- The outer wall of a mortar spinner: it closes the blades' free ends and holds a replaceable wear plug in its middle.
- Three blades, 120 degrees apart, meet it. Each has a tenon 11 × 10 × 2 mm, from radius 27 to 38, with 2.5 mm corners. Nothing else centres the disc.
- Countersunk M5 screws (head 11.2 mm) come through on radius 34 from the outside, and must not stand proud.
- Wear plug: a 45.85 mm body with a 51 mm rim, 3 mm thick. It goes in from the blade side, and the blades hold its rim flush. The plug's outer end lies 9 mm from the blade-side face.
- The blades' tips run at radius 40.5.
- Up to 8,800 rpm; each blade then puts about 0.65 kN outward on this part.
- Sand and cement scour the blade side. 25 a year.

The blades locate this disc, so its three seats matter most. They are milled 2.5 mm deep with 0.1 mm of play on the tenons, and closed all round, so they take the blades' pull and centre the disc too. A 0.5 mm radius runs round each floor, against cracks.

The blank is turned from 420 stainless, 82 mm across, just covering the blade tips. At 9 mm it is flush with the plug's outer end. Between the floor of a seat and the countersink opposite, 3.6 mm remains to be clamped. The blade side, which the mortar scours, is induction hardened to 52 HRC.

A stepped hole takes the plug: 51.3 mm for its rim, 3 mm deep, then 46 mm through. The shoulder between them stops the plug from leaving outward, and the blades stop it inward, so it needs no fastener. The countersinks keep the screw heads level with the outer face.

The model, in CadQuery:

```python
"""Spinner disc. The blades' tenons centre it in its three seats."""

import cadquery as cq

EDGE = 0.5
SCREW_HOLE = 5.5
SPINNER_D, DISC_T, DEFLECTOR_D, DEFLECTOR_SEAM = 82, 9, 46, 1
BLADES = 3
BLADE_SCREW_R = 34
BLADE_SINK_D = 11.2
TENON_W = 10
TENON_ROOT = 27
TENON_TIP = 38
TENON_CORNER = 2.5
SEAT_PLAY = 0.1
SEAT_DEPTH = 2.5
SEAT_R = 0.5
DEFLECTOR_RIM_D = 51
DEFLECTOR_RIM_T = 3
BLADE_ANGLES = [k * 360 / BLADES for k in range(BLADES)]

outer_r = SPINNER_D / 2
rim_r = (DEFLECTOR_RIM_D + 0.3) / 2
bore_r = DEFLECTOR_D / 2

# The turned section (radius, z), up the outside and back down the inside, with its chamfers
disc = (
    cq.Workplane("XZ")
    .polyline([
        (outer_r - EDGE, 0),
        (outer_r, EDGE),
        (outer_r, DISC_T - EDGE),
        (outer_r - EDGE, DISC_T),
        (bore_r + DEFLECTOR_SEAM, DISC_T),
        (bore_r, DISC_T - DEFLECTOR_SEAM),
        (bore_r, DEFLECTOR_RIM_T + EDGE),
        (bore_r + EDGE, DEFLECTOR_RIM_T),
        (rim_r, DEFLECTOR_RIM_T),
        (rim_r, 0.3),
        (rim_r + 0.3, 0),
    ])
    .close()
    .revolve(360, (0, 0, 0), (0, 1, 0))
)

# The seat of a blade's tenon, rounded at its floor
seat = (
    cq.Workplane("XY")
    .box(TENON_TIP - TENON_ROOT + SEAT_PLAY, TENON_W + SEAT_PLAY, SEAT_DEPTH, centered=(True, True, False))
    .edges("|Z").fillet(TENON_CORNER)
    .faces(">Z").edges().fillet(SEAT_R)
    .translate(((TENON_ROOT + TENON_TIP) / 2, 0, 0))
)
for angle in BLADE_ANGLES:
    disc = disc.cut(seat.rotate((0, 0, 0), (0, 0, 1), angle))

result = (
    disc.faces(">Z").workplane(origin=(0, 0, DISC_T))
    .polarArray(BLADE_SCREW_R, 0, 360, BLADES)
    .cskHole(SCREW_HOLE, BLADE_SINK_D, 90)
)
```
